Inside a robot's forearm, a thin steel tube, Ø20 with a 17 mm bore, guides four cables back through a hollow reducer. This part holds the tube to the forearm and keeps it true to the axis, since its far end runs in a small bearing about 160 mm away. From the forearm's inner wall face, positive towards the tool: the wall is 10 mm thick, with a Ø46 bore and three M4 threads on Ø60, all right through it; the tube ends at +13; the reducer ends at −10. A V-ring on the tube fills 6 mm between this part and the reducer's shaft. That side holds grease, the other must stay dry. The cables, 5 and 6 mm thick, twist at the tube's end as the forearm rolls by 180° each way. One per arm, 1,000 a year.

The part has to centre a tube, seal a wall and spare the cables. All its working surfaces are round, so it is turned from 6061 bar and parted off.

A Ø69 flange, 4 mm thick, lies on the grease side of the wall. That thickness leaves the V-ring its 6 mm, and the three M4 heads stay 2 mm clear of the reducer. A Ø45.96 spigot, 9.5 mm long, centres the flange in the wall. A film of liquid gasket under the flange seals the joint, and the screws are set in thread sealant, as their threads run through to the dry side.

The tube is bonded into a bore of 20.04 mm over 16.5 mm of length. The tube is ground to 19.985 mm, and the play of 0.055 mm would let it lean by over 0.5 mm at the far bearing. A jig must therefore hold it in line with the spigot and square to the flange until the compound has set. The compound also seals.

Beyond the tube's end the flange closes in to 16.5 mm, a little less than the tube's bore, and opens again with a 3 mm radius. The twisting cables therefore touch a rounded mouth and never the steel edge.

The part in build123d (millimetres):

```python
"""J4 sleeve flange. Z is the tube's axis and points towards the tool; the forearm's inner wall face lies at z = 292."""

import math
from collections import namedtuple
from build123d import *

Holes = namedtuple("Holes", "on spots d depth kind head", defaults=("drilled", None))  # drilled, reamed, tapped or tapped through; head: (diameter, depth) of a counterbore
Seat = namedtuple("Seat", "on steps")  # a stepped bore, H7 where it is bored to size: (diameter, depth, lead-in chamfer)
Flat = namedtuple("Flat", "on outline height")  # a milled face: what stands on it within the outline (corners, or a diameter) is cut away
Slot = namedtuple("Slot", "on length depth")  # a gauge slot along x, with round ends


def polar(r, angle):
    return r * math.cos(math.radians(angle)), r * math.sin(math.radians(angle))


def circle_of(pcd, count, start=0):
    return [polar(pcd / 2, start + 360 * k / count) for k in range(count)]


def above(z, on=Plane.XY, at=(0, 0)):
    """The face at height z of a plane, looking the same way."""
    return Plane(on.from_local_coords((*at, z)), on.x_dir, on.z_dir)


def below(z, on=Plane.XY, at=(0, 0)):
    """The face at height z of a plane, looking the other way."""
    return Plane(on.from_local_coords((*at, z)), on.x_dir, -on.z_dir)


GAUGE = 5  # width of a gauge slot; this part has none
LEAD = 0.5
PLAY = 0.04
PITCH = {3: 0.5, 4: 0.7, 5: 0.8, 6: 1, 8: 1.25, 10: 1.5, 12: 1.75, 24: 1.5, 36: 1.5}  # coarse; plugs and glands are fine
CLEAR = {3: 3.4, 4: 4.5, 5: 5.5, 6: 6.6, 8: 9, 10: 11, 12: 13.5}
SLEEVE_FLANGE_SPOTS = circle_of(60, 3)
J4_SLEEVE_D = 20
J4_SLEEVE_TO = 305
SLEEVE_MOUTH_R = 8.25
SLEEVE_MOUTH = 4
SLEEVE_FLANGE_TO = J4_SLEEVE_TO + SLEEVE_MOUTH
SLEEVE_FLANGE_OUTSIDE = [(34.5, 288), (34.5, 292), (23 - PLAY / 2, 292), (23 - PLAY / 2, 301), (22.5, 301.5), (15, 301.5), (15, SLEEVE_FLANGE_TO - LEAD), (14.5, SLEEVE_FLANGE_TO)]
SLEEVE_SEAT = J4_SLEEVE_D + PLAY  # room for retaining compound
SLEEVE_FLANGE_INSIDE = [(10.5, 288), (SLEEVE_SEAT / 2, 288.5), (SLEEVE_SEAT / 2, J4_SLEEVE_TO), (SLEEVE_MOUTH_R, J4_SLEEVE_TO), (SLEEVE_MOUTH_R, SLEEVE_FLANGE_TO, 3), (12.5, SLEEVE_FLANGE_TO)]
SLEEVE_FLANGE_SCREWS = Holes(below(288), SLEEVE_FLANGE_SPOTS, CLEAR[4], 4)
CUT = Mode.SUBTRACT
ASIDE = Mode.PRIVATE


def closed(arcs):
    """A face from arcs (start, middle, end) and corner points, joined by straight lines."""
    edges = [Edge.make_three_point_arc(*arc) for arc in arcs if len(arc) == 3]
    edges += [Edge.make_line(a[-1], b[0]) for a, b in zip(arcs, arcs[1:] + arcs[:1]) if (a[-1] - b[0]).length > 1e-6]
    face = Face(Wire(edges))
    return face if face.normal_at().Z > 0 else -face


def rounded(corners, grow=0):
    """A polygon of corners (x, y) or (x, y, radius). An anticlockwise one can be grown all round."""
    points, arcs = [Vector(*c[:2]) for c in corners], []
    for k, corner in enumerate(corners):
        a, b = (points[k] - points[k - 1]).normalized(), (points[(k + 1) % len(points)] - points[k]).normalized()
        turn = math.atan2(a.cross(b).Z, a.dot(b))
        p = points[k] + Vector(a.Y + b.Y, -a.X - b.X) * (grow / (1 + a.dot(b)))
        r = corner[2] + grow * math.copysign(1, turn) if corner[2:] and corner[2] else 0
        leg = r * math.tan(abs(turn) / 2)
        arcs.append([p - a * leg, p + (b - a).normalized() * (math.hypot(r, leg) - r), p + b * leg] if r > 0 else [p])
    return closed(arcs)


def wrapped(circles, grow=0):
    """The outline drawn anticlockwise round circles (x, y, radius); a negative radius is a hollow."""
    circles = [(Vector(x, y), r + grow) for x, y, r in circles]
    leaves = [math.degrees(math.atan2((q - p).Y, (q - p).X) - math.acos((r - s) / (q - p).length)) for (p, r), (q, s) in zip(circles, circles[1:] + circles[:1])]
    arcs = []
    for k, (centre, r) in enumerate(circles):
        sweep_angle = (leaves[k] - leaves[k - 1]) % math.copysign(360, r)
        arcs.append([centre + Vector(*polar(r, leaves[k - 1] + share * sweep_angle)) for share in (0, 0.5, 1)])
    return closed(arcs)


def round_face(d, at=(0, 0)):
    return Pos(*at) * Face(Wire.make_circle(d / 2))


def pad(sketch, start, end, on=Plane.XY, draft=0, edge=0, mode=Mode.ADD):
    """Extrudes a sketch between two heights of a plane; it narrows by the draft, and its far edge is rounded."""
    way = Plane((0, 0, 0), z_dir=(0, 0, end - start))
    solid = Solid.extrude(sketch, (0, 0, end - start))
    if draft:
        solid = solid.draft(solid.faces().sort_by(Axis(way.origin, way.z_dir))[1:-1], way, draft)
    if edge:
        solid = solid.fillet(edge, solid.faces().sort_by(Axis(way.origin, way.z_dir))[-1].edges())
    solid = on.offset(start) * solid
    return solid if mode == ASIDE else add(solid, mode=mode)


def spin(profile, on=Plane.XY, mode=Mode.ADD):
    """Revolves a profile of (radius, height) or (radius, height, fillet) about a plane's normal."""
    solid = on * Solid.revolve(Plane.XZ * rounded(profile), 360, Axis.Z)
    return solid if mode == ASIDE else add(solid, mode=mode)


def drill_depth(holes):
    """How deep the drill's full diameter goes: past a blind thread or reamed length."""
    return holes.depth + {"tapped": 2 * PITCH.get(holes.d, 0), "reamed": 1}.get(holes.kind, 0)


def drill_size(holes):
    return holes.d - (PITCH[holes.d] if "tapped" in holes.kind else 0.2 * (holes.kind == "reamed"))


def machine(*features):
    """Cuts flats, slots, seats and holes, in the order given."""
    for feature in features:
        if isinstance(feature, Flat):
            pad(rounded(feature.outline) if isinstance(feature.outline, list) else round_face(feature.outline), 0, feature.height, feature.on, mode=CUT)
        elif isinstance(feature, Slot):
            pad(wrapped([(side * (feature.length - GAUGE) / 2, 0, GAUGE / 2) for side in (-1, 1)]), 1, -feature.depth, feature.on, mode=CUT)
        elif isinstance(feature, Seat):
            profile, top = [(0, 0)], 0
            for d, depth, lead in feature.steps:
                profile += [(d / 2 + lead, -top)] * bool(lead) + [(d / 2, -top - lead), (d / 2, -depth)]
                top = depth
            spin(profile + [(0, -top)], feature.on, CUT)
        else:
            head, sunk = feature.head or (feature.d, 0)
            profile = [(0, 1), (head / 2, 1), (head / 2, -sunk)] if sunk else [(0, 0)]
            profile += [(feature.d / 2, -sunk), (feature.d / 2, -feature.depth)]
            if drill_depth(feature) > feature.depth:
                profile += [(drill_size(feature) / 2, -feature.depth), (drill_size(feature) / 2, -drill_depth(feature))]
            add([spin(profile + [(0, -drill_depth(feature))], above(0, feature.on, spot), ASIDE) for spot in feature.spots], mode=CUT)


def turned(outside, inside, *features):
    """A ring or sleeve between two profiles that both rise along z."""
    with BuildPart() as ring:
        spin(outside + inside[::-1])
        machine(*features)
    return ring.part


result = turned(SLEEVE_FLANGE_OUTSIDE, SLEEVE_FLANGE_INSIDE, SLEEVE_FLANGE_SCREWS)
```
